A small camera on the back of the tugger watches the hitch while it docks. We need a mount that holds it on a plastic cover and aims it.

The cover's face leans forward 11.3° from upright. It has a 20 mm hole for the camera's lead; take that hole's centre as datum. The camera must look rearward and 45° below horizontal, with its line of sight passing through the datum. Its case is 36 × 36 × 22 mm and weighs 45 g. The lens stands 3 mm proud of the front, the view is 110° × 90°, and a 5 mm lead leaves from the middle of the back.

The mount itself mustn't show in the picture, and no screws may go through the cover. Indoor use, 200 a year.

Cover and line of sight meet at an odd angle: the camera's axis is 56° off the cover's normal. Sintered PA12 gives that slanted foot without a tool, and 200 a year wouldn't repay one.

The body is a 44 mm square bar along the line of sight, cut off at the cover's slope less 0.15 mm for glue. The long slanted cut gives a large bonding face, so no screws are needed.

The pocket is 36.6 mm square and 22 mm deep, with 3.7 mm walls. It opens downward, so the camera is glued to its floor; 0.15 mm of extra depth takes the glue. The camera's front ends flush with the hood, so the walls stay out of its wide view.

That front lies 52 mm from the datum. The pocket's lower edge would break through the foot at about 50 mm, so this is close to the shortest that works. A 12 mm hole runs down the axis for the lead.

CAD program (build123d, mm):

```python
"""Camera hood. It aims the dock camera rearward and down, to watch the hitch.

The origin is the middle of the camera's front, with z along its line of sight. The datum, the centre of the lead's hole in the cover, lies at z = -52.
"""

import math
from build123d import *

bond = 0.15
pod_x = (-52, 132)
pod_top = (776, 752)
pod_top_x = 58
pod_z = (380, 800)  # the pod is the cover: its back slopes from x = pod_x[1] at height pod_z[0] to x = pod_top_x at height pod_top[1]
dock_camera_z, dock_camera_dip, dock_camera_reach = 690, 45, 52  # its lead's hole, degrees down, and from that hole to its face
dock_camera_size, hood_wall = (36, 22), 4


def tan(degrees):
    return math.tan(math.radians(degrees))


def contour(corners, inset=0):
    """A face with these corners, rounded where a radius is given."""
    with BuildSketch(mode=Mode.PRIVATE) as sketch:
        Polygon(*[c[:2] for c in corners], align=None)
        for c in corners:
            if len(c) > 2:
                fillet(sketch.vertices().sort_by_distance((c[0], c[1], 0))[0], c[2])
        if inset:
            offset(amount=-inset, kind=Kind.INTERSECTION)
    return sketch.face()


def rounded(width, height, radius, at=(0, 0)):
    return contour([(at[0] + i * width / 2, at[1] + k * height / 2, radius) for i, k in ((-1, -1), (1, -1), (1, 1), (-1, 1))])


pod_lean = (pod_x[1] - pod_top_x) / (pod_top[1] - pod_z[0])
pod_back = Plane((pod_top_x + (pod_top[1] - dock_camera_z) * pod_lean, 0, dock_camera_z), (0, 1, 0), (1, 0, pod_lean))
dock_camera_plane = Plane(pod_back.origin, (0, 1, 0), (1, 0, -tan(dock_camera_dip))).offset(dock_camera_reach)

side, depth = dock_camera_size
with BuildPart() as hood:
    extrude(rounded(side + 2 * hood_wall, side + 2 * hood_wall, 8), amount=2 * dock_camera_reach, dir=(0, 0, -1))
    split(bisect_by=Plane(dock_camera_plane.location.inverse() * pod_back.offset(bond).location))
    extrude(rounded(side + 0.6, side + 0.6, 4), amount=depth + bond, dir=(0, 0, -1), mode=Mode.SUBTRACT)
    Hole(12 / 2)

result = hood.part
```
